A transport robot's right side needs a removable skin, 200 a year, from 80 mm above the floor to the deck's underside at 265 and between corner covers that begin 345 mm before and behind mid-body, with no screws on its outside. Counting lengths forward from mid-body, a safety scanner must see out between heights 117 and 155 from 78 mm to the front end, and lamps 18 mm high at 205 reach 50 mm in from both ends. M5 deck screws come down 13 mm in from the outer face at ±190, M4 screws come up into the floor plate 18 mm in at -338, 85, 165 and 320, and a drive tyre of 160 mm diameter turns at -20, 80 mm above the floor, with its outer side 23 mm inside the face. Two casters are bolted on from below at 240 and -280; their plates, 70 mm long, end 17.5 mm inside the face.

A plain outside means that every screw has to act through a folded edge. I cut the cover from 1.2 mm DC01 and fold a 24 mm flange inward at top and bottom. The top one holds two M5 clinch nuts for the deck screws; the bottom one has 5 mm holes for the M4 screws from below.

A full flange would reach 1 mm over the tyre's outer side. Beside the tyre it is cut back to 15 mm over a length of 176 mm, which leaves 8 mm on every side. It is also cut back in two places beside the casters.

The scanner's slot is 38 mm high and open at the front end, so no post stands in its view. It splits the front of the cover into two arms; the lower is held by screws at 85, 165 and 320, the upper by the deck screw at 190. The lamp notches are 19 mm high.

The part in OpenSCAD (millimetres):

```openscad
// Right cover.

$fn = 96;

WIDTH = 550;
LENGTH = 800;
CHAMFER = 55;
SKIRT_Z = 80;
DECK_Z = 270;
DECK_T = 5;
COVER_T = 1.2;
COVER_R = 1.5;
COVER_FLANGE = 24;
GAP = 1;
SIDE_X = WIDTH / 2;
END_Y = LENGTH / 2;
SIDE_Y = END_Y - CHAMFER;
TOP_Z = DECK_Z - DECK_T;
EDGE_SCREW_IN = 13;
EDGE_SCREW_Y = 190;
SLOT_Z = [117, 155];
SLOT_Y = 78;
LIGHT_Z = 205;
LIGHT_H = 18;
LIGHT_RUN = 50;
BASE_Z = SKIRT_Z + COVER_T;
CASTER_REACH = 260;
DRIVE_Y = -20;
WHEEL_D = 160;
TAIL_Y = DRIVE_Y - CASTER_REACH;
FRONT_Y = DRIVE_Y + CASTER_REACH;
WIDE_4 = 5;      // hole over the M4 thread of a welded part
CLINCH_5 = 6.4;  // shank of an M5 clinch part

half = SIDE_Y - 1;
top_half = 322;           // half the length of the top flange
zone = COVER_R + COVER_T; // height of a bend
relief = 1.25 * COVER_T;
eps = 0.01;

module slab(w, h, radius) {
    offset(r = radius) square([w - 2 * radius, h - 2 * radius], center = true);
}

function arc(r, from, to, n = 24) =
    [for (i = [0:n]) let (a = from + (to - from) * i / n)
        [zone + r * cos(a), -zone + r * sin(a)]];

// Section of a folded edge: x runs inward and y up from the outer corner.
module strip() {
    polygon(concat(
        [[COVER_FLANGE, 0]],
        arc(zone, 90, 180),
        [[0, -zone - 1], [COVER_T, -zone - 1]],
        arc(COVER_R, 180, 90),
        [[COVER_FLANGE, -COVER_T]]
    ));
}

// An edge folded inward from the wall, centred along y.
module flange(length) {
    mirror([1, 0, 0]) rotate([90, 0, 0])
        linear_extrude(length, center = true) strip();
}

// The flat of the wall, in (y, z).
module wall() {
    difference() {
        translate([-half, SKIRT_Z + zone])
            square([2 * half, TOP_Z - SKIRT_Z - zone]);

        // room for the top bend, with a relief at each end
        translate([-top_half - eps, TOP_Z - zone])
            square([2 * (top_half + eps), zone + 1]);
        for (e = [1, -1])
            translate([e * (top_half + relief / 2), TOP_Z])
                square([relief, 2 * (zone + COVER_T)], center = true);

        // lights
        for (e = [1, -1])
            translate([e * SIDE_Y, LIGHT_Z])
                square([2 * LIGHT_RUN, LIGHT_H + GAP], center = true);

        // slot, open at the front
        translate([SIDE_Y, (SLOT_Z[0] + SLOT_Z[1]) / 2])
            slab(2 * (SIDE_Y - SLOT_Y), SLOT_Z[1] - SLOT_Z[0], 2);
    }
}

// Openings of the bottom flange, in (x, y).
module sill_openings() {
    for (y = [-338, 85, 165, 320])
        translate([SIDE_X - 18, y]) circle(d = WIDE_4);

    // wheels
    translate([SIDE_X - 35, DRIVE_Y]) slab(40, WHEEL_D + 16, 4);
    translate([SIDE_X - 35, FRONT_Y]) slab(40, 110, 4);
    translate([SIDE_X - 28, TAIL_Y]) slab(40, 90, 4);
}

difference() {
    union() {
        translate([SIDE_X - COVER_T, 0, 0]) rotate([90, 0, 90])
            linear_extrude(COVER_T) wall();
        translate([SIDE_X, 0, TOP_Z]) flange(2 * top_half);
        translate([SIDE_X, 0, SKIRT_Z]) mirror([0, 0, 1]) flange(2 * half);
    }

    // side screws
    for (e = [1, -1])
        translate([SIDE_X - EDGE_SCREW_IN, e * EDGE_SCREW_Y, TOP_Z - COVER_T - eps])
            cylinder(d = CLINCH_5, h = COVER_T + 2 * eps);

    translate([0, 0, SKIRT_Z - eps])
        linear_extrude(BASE_Z - SKIRT_Z + 2 * eps) sill_openings();
}
```
